Two fixed steel pins carry the gears of a small servo. Where three of their four ends enter the glass-filled nylon case, the plastic alone would creep, so each of these places needs a lining.

- Pin: hardened, 1.99 mm across, with a 0.3 mm chamfer. It must slide in and out by hand, since the cover comes off for gear changes.
- Seat: in a moulded boss 5.4 mm across, 1.9 mm deep. Its bore will be made to suit.
- A steel gear turns against the exposed end, which must keep the gear off the plastic.
- Load: about 100 N sideways at stall, at the worst of the three places.
- The lining has to stay in the case when the pin is pulled.
- 30,000 a year, three in each servo.

With a gear rubbing on its end and a pin sliding through, I want a metal that runs well against hardened steel and cuts quickly. Brass C360, turned from bar, suits 30,000 small rings a year.

The bore is 2.00 mm, 0.01 mm over the pin: a push fit that adds hardly any play to the gears. The outside is 3.2 mm. That leaves 0.6 mm of brass and 1.1 mm of plastic round it, and spreads 100 N over about 3.2 x 1.6 mm, or 20 MPa, where the nylon would see about 31 MPa from the bare pin over the same depth. The seat's bore is to be 3.17 mm, with a 0.3 mm lead-in at its mouth. The bush is pressed in 0.03 mm tight, and stays there when the pin, which is free in its bore, is pulled.

It is 2 mm long in a seat of 1.9 mm, so it stands 0.1 mm proud and the gear runs on brass. The exposed end has a 0.3 mm lead-in for the pin. The buried end's bore is left as parted off, which saves a second operation.

The part in CadQuery (millimetres):

```python
"""Pin bush."""

import cadquery as cq

LEAD_IN = 0.3
GEAR_EDGE = 0.1
BUSH_BORE = 2
BUSH_D = 3.2
BUSH_L = 2


def turned(profile):
    """A solid of revolution about Z from its half section, as (radius, z)."""
    return cq.Workplane("XZ").polyline(profile).close().revolve(360, (0, 0, 0), (0, 1, 0))


r0, r1, e = BUSH_BORE / 2, BUSH_D / 2, GEAR_EDGE

# the bore has a lead-in below, and its upper edge is left as parted off
bush = turned(
    [
        (r0 + LEAD_IN, 0),
        (r1 - e, 0),
        (r1, e),
        (r1, BUSH_L - e),
        (r1 - e, BUSH_L),
        (r0, BUSH_L),
        (r0, LEAD_IN),
    ]
)

result = bush
```
